Warm air from nearby electronics upsets a weighing cell. Design the enclosure over the cell. Millimetres: z from the bench, x across, y to the rear.
- Contents reach x = ±50, y = −59.7 to 64 and z = 81.7. The ceiling above is at z = 91, and in front of y = −48 at 86.
- Below, a 2 mm wall stands with its outside at x = ±66, y = −62.5 and y = 67. Its top is at z = 27.5, and at the rear, between x = ±53.5, at 38.
- M3 threads at (±65, −36) and (±65, 45), z = 28.
- A 6 mm stem rises at (0, 46) and must never be touched.
- Two 100 g weights at (±38, 46) have upward 45 degree cones, 9 across at z = 83.3, with 6 mm spigots above. This piece must hold them down with 0.2 of play.
- Two fork arms, x = ±30.4 to ±44, pass the rear side between z = 39.6 and 44.
- Non-magnetic; 3,000 a year.

A box over the cell, open below, can be one folded sheet. I use aluminium 5052-H32, 1.5 mm thick: non-magnetic, and it bends without cracking at a radius of one thickness.

The top and two sides form a hat section 112 mm wide, with 15 mm feet on the screw points. Its top, at z = 85, passes 1 mm under the low front of the ceiling. The front and rear fold down as flaps, with the corners relieved so that the bends don't tear. The flaps end 0.5 mm above the wall, at z = 28 and 38.5, and clear the sides by 0.5 mm. These narrow gaps slow the air, and nothing has to be forced into place.

The top's underside is at z = 83.5. Its two 9 mm holes catch the weights' cones there with the 0.2 mm of play asked for, so the cover is also their cage. But folding can shift this height by 0.2 mm either way, which uses up the play or doubles it. So the top must be folded 0.2 mm lower than drawn, and shims under the feet then set the play at assembly. The stem gets a 10 mm hole, 2 mm clear all round. Two notches in the rear flap, up to z = 45.5, let the fork's arms swing; they are the largest openings left to the electronics' air.

The part in build123d (millimetres):

```python
"""Cell cover."""

from math import radians, tan
from build123d import *

SEAM = 35
PAN_Y = 46
BEAM_Z = (28, 36)
COVER_T, COVER_HALF, COVER_Y, COVER_TOP, COVER_FOOT, COVER_GAP = 1.5, 56, (-62.5, 67), 85, 15, 0.5
COVER_SCREWS = [(x, y) for x in (-65, 65) for y in (-36, 45)]
FENCE_TOP = BEAM_Z[0] - COVER_GAP
WEIR_TOP = 38
WEIGHT_X = 38
SEAT_D = 9
FORK_TOP = 44
SIDES = (-1, 1)
REAR = (0, 1, 0)


def drawn(face, z0, z1, slant=1):
    """The face at z0, drawn up or down to z1; it narrows on the way by slant degrees of draft."""
    solid = Solid.extrude(face.faces()[0].translate((0, 0, z0)), (0, 0, z1 - z0))
    walls = [f for f in solid.faces() if abs(f.normal_at().Z) < 0.5]
    return solid.draft(walls, Plane((0, 0, z0), z_dir=(0, 0, z1 - z0)), slant) if slant else solid


def outline(corners):
    """A face from corners (u, v) or (u, v, radius)."""
    clockwise = sum(a[0] * b[1] - a[1] * b[0] for a, b in zip(corners, corners[1:] + corners[:1])) < 0
    face = Face(Wire.make_polygon([c[:2] for c in corners[::-1 if clockwise else 1]]))
    for u, v, r in (c for c in corners if len(c) == 3):
        face = face.fillet_2d(r, [face.vertices().sort_by_distance((u, v, 0))[0]])
    return face


def both_sides(corners):
    """The corners of the right half, and their mirror images."""
    return corners + [(-c[0], *c[1:]) for c in reversed(corners)]


def panel(x, y, r=0):
    return outline([(u, v, r) if r else (u, v) for u, v in ((x[0], y[0]), (x[1], y[0]), (x[1], y[1]), (x[0], y[1]))])


def block(x, y, z, slant=1, r=0):
    return drawn(panel(x, y, r), *z, slant)


def boss(x, y, d, z0, z1, slant=1):
    """A round boss or core pin, d across at z0, that narrows toward z1."""
    way = Plane((x, y, z0), z_dir=(0, 0, z1 - z0))
    return Solid.make_cone(d / 2, d / 2 - abs(z1 - z0) * tan(radians(slant)), abs(z1 - z0), way) if slant else Solid.make_cylinder(d / 2, abs(z1 - z0), way)


def folded(points, t, length):
    """Sheet of thickness t bent at an inner radius of t: its middle line (x, z), drawn out along y over length."""
    with BuildPart() as sheet:
        with BuildSketch(Plane.XZ.offset(-length[0])):
            with BuildLine():
                FilletPolyline(*points, radius=1.5 * t)
            trace(line_width=t)
        extrude(amount=length[1] - length[0], dir=REAR)
    return sheet.part


COVER_FLAPS, FLAP_HALF, RELIEF = (FENCE_TOP + COVER_GAP, WEIR_TOP + COVER_GAP), COVER_HALF - COVER_T - COVER_GAP, 2.5 * COVER_T  # lower edges and width of the end flaps; corner relief
FORK_NOTCHES, NOTCH_TOP = [(s * (WEIGHT_X - 9), s * (WEIGHT_X + 7.5)) for s in SIDES], FORK_TOP + 1.5
COVER_HOLES = [(-WEIGHT_X, SEAT_D), (0, 10), (WEIGHT_X, SEAT_D)]  # the outer two cage the parked weights

t, (y0, y1), top = COVER_T, COVER_Y, (COVER_TOP - RELIEF, COVER_TOP)
x, foot, z0, z1 = COVER_HALF - t / 2, COVER_HALF + COVER_FOOT, BEAM_Z[0] + t / 2, COVER_TOP - t / 2
with BuildPart() as cover:
    add(folded(both_sides([(foot, z0), (x, z0), (x, z1)]), t, COVER_Y))
    add([block((-foot, foot), (y - RELIEF, y + RELIEF), top, 0) for y in COVER_Y], mode=Mode.SUBTRACT)
    ends = folded([(y0 + t / 2, COVER_FLAPS[0]), (y0 + t / 2, z1), (y1 - t / 2, z1), (y1 - t / 2, COVER_FLAPS[1])], t, (-FLAP_HALF, FLAP_HALF))
    add(ends.rotate(Axis.Z, 90))
    add([block((s * (COVER_HALF - RELIEF), s * foot), (y - RELIEF, y + RELIEF), top, 0) for s in SIDES for y in COVER_Y], mode=Mode.SUBTRACT)
    add([block(span, (y1 - t, y1), (WEIR_TOP, NOTCH_TOP), 0) for span in FORK_NOTCHES], mode=Mode.SUBTRACT)
    add([boss(x, y, 3.4, 0, SEAM, 0) for x, y in COVER_SCREWS], mode=Mode.SUBTRACT)
    add([boss(x, PAN_Y, d, COVER_TOP - t, COVER_TOP, 0) for x, d in COVER_HOLES], mode=Mode.SUBTRACT)

result = cover.part
```
